- Keeps the coils off the end face of a servo motor's stator core; one at each end.
- Datum: the core's end face, z = 0, with z pointing away from it.
- Core: 21 mm bore; twelve teeth 2.4 mm wide with tips from radius 10.5 to 11.2; slots from there to radius 16.3.
- Slot liners stand 1.5 mm out of the core and must be held in place.
- Coils lie between radius 11.4 and 16.1. Their end turns rise 1.3 mm at the inside and 2.3 mm at the outside above whatever carries them.
- At one end a connection board, 34.8 mm across, rests on this part and must stay clear of the coils.
- A housing with a 35.4 mm bore slides over it.
- Winding at 133 °C, fed by a 200 V class drive, whose pulses reach about 283 V (200 V × √2); later potted in epoxy under vacuum.
- Needed: 10,000 a year.

Wire is wound tightly over this part, and it then runs at 133 °C. Glass-filled PPS stays stiff there and moulds into thin walls; 10,000 a year carries a simple two-plate mould.

The base is 1.5 mm thick and has the core's own slots. The liners' ends pass through these, finish flush with its top, and locate the part with no pins.

Two rims keep the coils in place. A cheek on each tooth tip, 0.7 mm thick at its ends, 1.1 mm in the middle and 1.3 mm high, stops the inner turns from slipping into the bore. The outer wall starts at radius 16.35, just outside the coils, and rises 3 mm above the base. The board rests on it, 0.7 mm clear of the highest turns.

The outside is 34.8 mm, so the housing passes with 0.3 mm all round. All walls stand along z, and the mould opens without slides. Without draft they would drag in it, since glass-filled PPS hardly gives, so each upright face leans 0.5° and the walls thin toward their tops. Over the full 4.5 mm that takes 0.04 mm off a face. The slots have the core's size at the foot and only widen from there, so the liners still fit.

The part in CadQuery (millimetres):

```python
"""End insulator."""

from math import cos, radians, tan
import cadquery as cq

CORE_BORE = 21
SLOT_COUNT, TOOTH_W, TIP_BACK, SLOT_FLOOR, SLOT_MOUTH, SLOT_R = 12, 2.4, 11.2, 16.3, 1.8, 0.4
SLOT_HALF = 180 / SLOT_COUNT
INSULATOR_D, INSULATOR_T, INSULATOR_WALL_R, INSULATOR_WALL_H = 34.8, 1.5, 16.35, 3
END_TURN = (1.3, 2.3)
DRAFT = 0.5  # on every upright face: the walls thin toward their tops


def slope(angle):
    return tan(radians(angle))


def both_sides(points):
    """Corners of the slot on +X: their mirrored twins going outward, then themselves coming back."""
    return [(x, -y) for x, y in points] + points[::-1]


def flank(x, lined=0):
    """The place on the tooth's flank, or on the liner that covers it, so far out in the slot on +X."""
    return x, x * slope(SLOT_HALF) - (TOOTH_W / 2 + lined) / cos(radians(SLOT_HALF))


def slot_corners(lean):
    """The core's slot on +X, wider by so much on every side."""
    return both_sides([(CORE_BORE / 2 - 2, SLOT_MOUTH / 2 + lean), (TIP_BACK - lean, SLOT_MOUTH / 2 + lean),
                       flank(TIP_BACK - lean, -lean), flank(SLOT_FLOOR + lean, -lean)])


def slot_room(height):
    """The room of the slot on +X: the core's own size at the foot, and wider by the draft toward the top."""
    sections = []
    for z in (0, height):
        lean = z * slope(DRAFT)
        section = cq.Wire.makePolygon([cq.Vector(x, y, z) for x, y in slot_corners(lean)], close=True)
        # the corners beyond the mouth's width
        corners = [v for v in section.Vertices() if abs(v.Center().y) > SLOT_MOUTH / 2 + SLOT_R]
        sections.append(section.fillet2D(SLOT_R + lean, corners))
    return cq.Workplane(obj=cq.Solid.makeLoft(sections, True))


def make_end_insulator():
    """End plate over the teeth, located by the liners' ends, with a wall outside the coils and a cheek on each tooth tip."""
    height = INSULATOR_T + INSULATOR_WALL_H
    lean, slot = height * slope(DRAFT), slot_room(height)
    insulator = cq.Workplane(obj=cq.Solid.makeCone(INSULATOR_D / 2, INSULATOR_D / 2 - lean, height))
    # room inside the outer wall
    insulator = insulator.cut(cq.Workplane(obj=cq.Solid.makeCone(
        INSULATOR_WALL_R, INSULATOR_WALL_R + INSULATOR_WALL_H * slope(DRAFT), INSULATOR_WALL_H,
        pnt=cq.Vector(0, 0, INSULATOR_T))))
    # cheeks, their backs just clear of the slots' leaning faces
    cheeks = (
        cq.Workplane("XY", origin=(0, 0, INSULATOR_T))
        .transformed(rotate=(0, 0, SLOT_HALF))
        .polygon(SLOT_COUNT, 2 * (TIP_BACK - 0.02) / cos(radians(SLOT_HALF)))
        .extrude(END_TURN[0], taper=DRAFT)
    )
    insulator = insulator.union(cheeks)
    insulator = insulator.cut(cq.Workplane(obj=cq.Solid.makeCone(CORE_BORE / 2, CORE_BORE / 2 + lean, height)))
    for i in range(SLOT_COUNT):
        insulator = insulator.cut(slot.rotate((0, 0, 0), (0, 0, 1), i * 360 / SLOT_COUNT))
    return insulator


result = make_end_insulator()
```
